This plate carries a fire monitor's pan bearing and drive, under a robot's roof. Sizes are from the pan axis, x forward, y left; angles from x toward y.

- Two 25 mm square steel tubes run along y below it, centred at x ±85.
- Bearing housing, from below: spigot 74, rising 4; four M6 on a 90 circle, at 0°, 90°, 180° and 270°.
- Gearmotor, from below: axis at (0, 100), spigot 22, rising 4; M5 screws at (±20, 80) and (±20, 135).
- At radius 66: M8 x 1 limit switches at 34° and 146°, adjustable in height; M8 end stops at 48° and 132°.
- Cable guard, M4 screws at (±26, −90) and (±40, 125).
- Recoil: 520 N for a moment, 229 above the plate's underside, from any side.
- Damp. Ten a year.

Bearing and gearmotor must keep their centres 100 apart for the gears to mesh, so both sit in one plate and both pilot holes are cut in one laser pass: 74.3 and 22.3.

It is 5 mm S235, welded to the tubes. That covers both 4 mm spigots and gives the switches enough thread. Recoil tips the housing with 520 x 0.229 = 119 Nm. It is worst from the side, where two screws midway between the tubes take 119 / 0.09 = 1.3 kN each. A strip 56 wide beside the bore, held at both ends, then bends with 1320 x 145 / 8 = 24 Nm: about 100 MPa.

The plate reaches x ±89, which lays 16.5 on each tube. It narrows to both ends, where only the motor and guard need support. Holes for switches and stops are drilled and tapped after cutting, so switches screw up or down to set their gap.

CAD program (CadQuery, mm):

```python
"""Pedestal table."""

import math
import cadquery as cq

CLEAR = {3: 3.4, 4: 4.5, 5: 5.5, 6: 6.6, 8: 9, 10: 11}  # clearance holes, ISO 273 medium
POST_X = 85
TABLE_T = 5
PAN_HOUSING_PCD = 90
PAN_PILOT = 74
MODULE = 2
GEAR_TEETH = 80
PINION_TEETH = 20
PAN_CENTRES = MODULE * (GEAR_TEETH + PINION_TEETH) / 2
GEARMOTOR_BOLTS = [(x, y) for x in (-20, 20) for y in (-20, 35)]
STOP_R, SWITCH_ANGLES, STOP_ANGLES = 66, (34, 146), (48, 132)  # a switch trips 4 degrees before the striker, a screw under the pan gear, stands over it
GUARD_POSTS = [(s * x, y) for x, y in ((26, -90), (40, 125)) for s in (-1, 1)]


def polar(r, angle):
    return r * math.cos(math.radians(angle)), r * math.sin(math.radians(angle))


half = POST_X + 4
table = (
    cq.Workplane("XY")
    .polyline([(-half, -62), (-32, -100), (32, -100), (half, -62), (half, 80), (34, 150), (-34, 150), (-half, 80)])
    .close()
    .extrude(TABLE_T)
    .edges("|Z")
    .fillet(8)
    .faces(">Z")
    .workplane(origin=(0, 0, TABLE_T))
    .hole(PAN_PILOT + 0.3)
    .polarArray(PAN_HOUSING_PCD / 2, 0, 360, 4)
    .hole(CLEAR[6])
    .pushPoints([(0, PAN_CENTRES)])
    .hole(22.3)
    .pushPoints([(x, PAN_CENTRES + y) for x, y in GEARMOTOR_BOLTS])
    .hole(CLEAR[5])
    .pushPoints([polar(STOP_R, a) for a in SWITCH_ANGLES + STOP_ANGLES])
    .hole(8)
    .pushPoints(GUARD_POSTS)
    .hole(CLEAR[4])
)

result = table
```
